A loose vertical rod keeps a soil probe from turning, and this part steadies the rod where it leaves an aluminium block. The rod is a drawn stainless tube of 10 mm that weighs 2.5 N and slides by up to 430 mm. From the block's underside a 14 mm reamed bore runs 12 mm up to a flat shoulder, above which the hole is 13 mm. A base plate with a 12 mm hole closes the underside. A brass guide with a 10.2 mm bore leads the rod's upper part, about 120 mm higher. Side loads are light, soil dust is always present, and the rod must fall back under its own weight. One piece a year is enough.

The rod has only 2.5 N to bring it down, so free sliding matters more than a close fit. Acetal runs dry on drawn stainless tube and does not score it. The piece is turned and reamed from bar.

It fills its seat: 12 mm long and 14.08 mm in diameter, for a light press. The shoulder above and the base plate's smaller hole below hold it in, so it needs no flange or glue.

The bore is reamed to 10.3 mm. The press closes it by about 0.08 mm, which leaves 0.22 mm of play, close to the 0.2 mm of the brass guide above. Equal play at both guides lets the rod find its own line if the two bores are slightly out of true. A 0.3 mm chamfer at the upper mouth leads the rod in.

The model, in CadQuery:

```python
"""Rod sleeve."""

import cadquery as cq

LEAD_IN = 0.5
PLASTIC_PRESS = 0.08

ROD_D = 10
ROD_PLAY = 0.2
ROD_SLEEVE_D = 14
ROD_SLEEVE_L = 12

result = (
    cq.Workplane("XY")
    .circle((ROD_SLEEVE_D + PLASTIC_PRESS) / 2)
    .extrude(ROD_SLEEVE_L)
    .faces("<Z or >Z")
    .edges()
    .chamfer(LEAD_IN)
    .faces(">Z")
    .workplane()
    .hole(ROD_D + ROD_PLAY + 0.1)
    .faces(">Z")
    .edges(cq.selectors.RadiusNthSelector(0))
    .chamfer(0.3)
)
```
